Your part is the load-bearing upper half of a quadcopter's rear left arm. Datum: the middle of the aircraft, 6 mm below the soles of its feet, x aft, z up; y is the distance to the left.

Centreline and seam with the lower half: x = 165 + 0.9(y − 171.5), z = 87 + 0.62(y − 52), from y = 45, levelling at z = 167.5.
- Motor: axis x = 165, y = 171.5, seat z = 171, flange 31 mm. Three M2.5 screws from below on a 20 mm circle, one straight aft. Its shaft end (7 mm) and its wires, 10 mm forward, pass down.
- Body: a 1.3 mm skin encloses the root to y = 70. At y = 51 and 64 bosses from below end at the centreline, and 4.8 mm posts from above end 2 mm over it; 2.2 mm screws join them.
- Lower half: 2.2 mm tapping screws at y = 80 and 149.5.
- An antenna card, 7 × 21 × 0.8 mm, stands upright above the arm at y = 115.

Thrust 11 N, torque 0.27 N m. 3,000 a year.

The motor pulls with 11 N some 137 mm beyond the body: 1.5 N m at the root. The arm is a hollow tube in PA6-GF30, injection moulded and split along its centreline, so that this half opens downward and the wires can be laid in.

At the root two cups with 2 mm floors fit between the body's bosses and posts. Each screw clamps the floor between them, so the joint holds by pressure and not by thread in the arm. The wall is thickest just outside the body, about 2.4 mm. Inside, where it has to fit under the skin, it is down to about 1 mm at y = 70, and its strength is to be tested.

The motor stands on a 2.5 mm floor at the pod's top, with three 2.8 mm screw holes, a 10 mm hole for the shaft end and one of 4.5 mm for the wires.

Two posts reach 1 mm past the seam, locate the lower half and take its screws. A hollow fin with 1.3 mm walls rises to 29 mm above the centreline; it houses the antenna card and opens into the cable way.

CAD program (FreeCAD, mm):

```python
"""Rear left arm, upper half: the right one, mirrored. Y points to the right here, so the arm lies at negative Y."""

import math
import FreeCAD as App
import Part
from FreeCAD import Vector

SKIN_T, WAIST_Z, WAIST_Y, ARM_RISE = 1.3, 87, 52, 0.62
MOTOR = (165, 171.5, 171)
ARM_SWEEP = 0.9  # x for each mm of y
ARM_HALF = (16, 13)  # along x, at root and tip
ARM_HIGH = (12, 8)
ARM_SEAM = 70
PILOT = 1
ARM_ROOT, SLEEVE_Y, CUP_FLOOR = 45, 57, 2  # the spigot's end, the start of its socket, and what the screws clamp
ROOT_SCREWS = (51, 64)
HALF_SCREWS = (80, 22)
POD_R, POD_H, POD_SEAM, MOTOR_PCD = 17, 22, 3.5, 20
FIN_Y = 115
FIN_Z = (3, 29)
FIN_HALF = ((10, 3.8), (5.5, 2.8))
X, Y, Z = Vector(1, 0, 0), Vector(0, 1, 0), Vector(0, 0, 1)


def tan(degrees):
    return math.tan(math.radians(degrees))


def outline(half, r, z):
    """A rectangle about the Z axis with rounded corners."""
    x, y = half[0] - r, half[1] - r
    places = ((x, y, 0), (-x, y, 90), (-x, -y, 180), (x, -y, 270))
    arcs = [Part.makeCircle(r, Vector(a, b, z), Z, turn, turn + 90) for a, b, turn in places]
    sides = [Part.makeLine(arcs[k - 1].Vertexes[-1].Point, arcs[k].Vertexes[0].Point) for k in range(4)]
    return Part.Wire([edge for pair in zip(sides, arcs) for edge in pair])


def rod(d, start, way, length, draft=0):
    """A cylinder, or with draft a cone that narrows along its way."""
    if draft:
        return Part.makeCone(d / 2, d / 2 - length * tan(draft), length, start, way)
    return Part.makeCylinder(d / 2, length, start, way)


def holes(d, starts, way, depth, draft=0):
    return [rod(d, start, way, depth, draft) for start in starts]


def closed_spline(points):
    curve = Part.BSplineCurve()
    curve.interpolate(Points=points, PeriodicFlag=True, Parameters=[float(k) for k in range(len(points) + 1)])
    return Part.Wire([curve.toShape()])


def oval(middle, wide, up, fullness, count=20):
    """A closed section about its middle: an ellipse at a fullness of 2."""
    points = []
    for k in range(count):
        c, s = math.sin(2 * math.pi * k / count), -math.cos(2 * math.pi * k / count)
        reach = (abs(c) ** fullness + abs(s) ** fullness) ** (-1 / fullness)
        points.append(middle + wide * (c * reach) + up * (s * reach))
    return closed_spline(points)


def waist(y):
    """Height of the line between hull and top shell, which rises along the arms."""
    return WAIST_Z + (y - WAIST_Y) * ARM_RISE


def arm_middle(y):
    x, reach, _ = MOTOR
    return Vector(x + (y - reach) * ARM_SWEEP, y, waist(y))


def arm_section(y, inset=0):
    along = (y - ARM_SEAM) / (MOTOR[1] - ARM_SEAM)
    wide, high = (a + (b - a) * along for a, b in (ARM_HALF, ARM_HIGH))
    wide -= inset * math.hypot(1, ARM_SWEEP)
    high -= inset * math.hypot(1, ARM_RISE)
    return oval(arm_middle(y), X * wide, Z * high, 2.8)


def half_screws():
    return [arm_middle(y) for y in (HALF_SCREWS[0], MOTOR[1] - HALF_SCREWS[1])]


def pilot_posts(half, places, way, within):
    """Posts for 2.2 tapping screws; their ends stand in the other half's bosses and locate it."""
    starts = [at - way * PILOT for at in places]
    half = half.fuse([rod(4.6, start, way, 32, -0.6).common(within).Solids[0] for start in starts])
    return half.cut(holes(1.8, starts, way, 5.6))


def arm_bore(grow=0):
    """The cable way; the wall is thickest just outside the body."""
    y0, y1 = SLEEVE_Y, MOTOR[1] - 6
    sections = []
    for y in (ARM_ROOT - 1, y1):
        wall = 2 * SKIN_T - SKIN_T * (y - y0) / (y1 - y0)
        sections.append(arm_section(y, wall - grow))
    return Part.makeLoft(sections, True, True)


def fin(inset=0):
    """With an inset, the room for a link antenna, which opens into the cable way."""
    plans = [outline((a - inset, b - inset), 2 - inset, z - inset) for (a, b), z in zip(FIN_HALF, FIN_Z)]
    shape = Part.makeLoft(plans, True, True)
    shape.Placement = App.Placement(arm_middle(FIN_Y), App.Rotation(X, Vector(ARM_SWEEP, 1, 0)))
    return shape


def pod_room():
    x, y, z = MOTOR
    return rod(2 * POD_R - 7, Vector(x, y, z - POD_H - 12), Z, POD_H + 9.5, 1)


def motor_holes():
    return [Vector(*MOTOR) + Vector(math.cos(math.radians(a)), math.sin(math.radians(a)), 0) * (MOTOR_PCD / 2) for a in (0, 120, 240)]


def right_arm():
    x, y, z = MOTOR

    def ring(r, at):
        return oval(Vector(x, y, at), X * r, Y * r, 2)

    girth = [(x + POD_R * math.sin(k * math.pi / 10), y - POD_R * math.cos(k * math.pi / 10)) for k in range(20)]
    seam = closed_spline([Vector(a, b, min(waist(b), z - POD_SEAM)) for a, b in girth])

    tube = Part.makeLoft([arm_section(at) for at in (ARM_SEAM, y - 3)], True, True)
    spigot = Part.makeLoft([arm_section(at, SKIN_T + 0.16) for at in (ARM_ROOT, ARM_SEAM + 2)], True, True)
    pod = Part.makeLoft([ring(POD_R - 2, z - POD_H), ring(POD_R - 0.8, z - POD_H + 1), seam, ring(POD_R - 0.6, z)], True, True)
    tube = tube.fuse(spigot).fuse(pod).fuse(fin()).removeSplitter()
    tube = tube.cut([arm_bore(), pod_room(), fin(SKIN_T)])
    tube = tube.cut(holes(2.8, motor_holes(), -Z, 2.5))
    tube = tube.cut(holes(10, [Vector(x, y, z)], -Z, 2.5))
    return tube.cut(holes(4.5, [Vector(x - MOTOR_PCD / 2, y, z)], -Z, 2.5))


def below_arm_seam():
    """The fuselage's seam runs on along each arm and levels off under the motor."""
    top = MOTOR[2] - POD_SEAM
    knee = WAIST_Y + (top - WAIST_Z) / ARM_RISE
    points = [(0, waist(0)), (knee, top), (280, top), (280, 0), (0, 0), (0, waist(0))]
    return Part.Face(Part.makePolygon([Vector(-260, y, z) for y, z in points])).extrude(X * 520)


def upper_arm():
    cups = [arm_middle(y) for y in ROOT_SCREWS]
    within = arm_bore(grow=0.6)
    half = right_arm().cut(below_arm_seam())
    half = half.fuse([rod(7.6, at, Z, 20, -1).common(within).Solids[0] for at in cups])
    half = half.cut(holes(5.1, [at + Z * CUP_FLOOR for at in cups], Z, 20, -1))
    half = half.cut(holes(2.5, cups, Z, CUP_FLOOR))
    return pilot_posts(half, half_screws(), Z, within).removeSplitter()


part = upper_arm()

result = part.mirror(Vector(0, 0, 0), Y)
Part.show(result)
```
